Job: hold an electrical controller up off its pull-out tray, so that cooling air reaches the slots in its underside. There are two legs to a controller, one near each end, 600 a year in all.

The controller's base is a plate 225 × 450 mm with 14 mm corner radii. It must stand 104 mm above the tray. Taking the base's centre as datum, base and tray both have 6.6 mm holes at 80 mm either way across the width and 202 mm either way along the length. M6 screws come up through the tray into threads inside the controller.

The controller weighs about 14 kg, so 70 N rests on each leg, and the tray is pulled out and pushed in with a jolt at each stop. The legs are seen when the door is open and shouldn't need painting.

A plain block does this, so the leg is sawn from black acetal plate and drilled. It needs no coating and no tooling.

It is 216 mm long and 38.1 mm wide. The length spreads the load across the base and steadies it sideways. The tray runs along the controller's length, so when it stops, the spacing of the two legs, 404 mm between centres, steadies the controller. At that size the block's square corners still lie just inside the base's rounded ones: 13.8 mm from the corner's centre, where the radius is 14. Between the two legs, 366 mm stays open for air.

Two 7 mm holes, 160 mm apart, let the M6 screws pass. They are drilled from both sides, because 104 mm is fifteen diameters deep and a drill would wander.

The screws clamp through the plastic. At about 5 kN each, the pressure averages 10,000 / 8,150 = 1.2 N/mm². It is far higher close to the screws, since the tray is thin, so how well they stay tight is to be tested.

The model, in OpenSCAD:

```openscad
// Controller leg. The origin is the middle of the block, 202 mm along the base's length from the base's centre; x runs across the base's width, and z up.

$fn = 96;

leg = [216, 38.1, 104];
leg_screws = 80;
screw_hole_d = 7;
eps = 0.01;

// Drilled from both sides.
module leg_holes() {
    for (x = [-leg_screws, leg_screws])
        translate([x, 0, 0])
            cylinder(d = screw_hole_d, h = leg[2] + 2 * eps, center = true);
}

difference() {
    cube(leg, center = true);
    leg_holes();
}
```
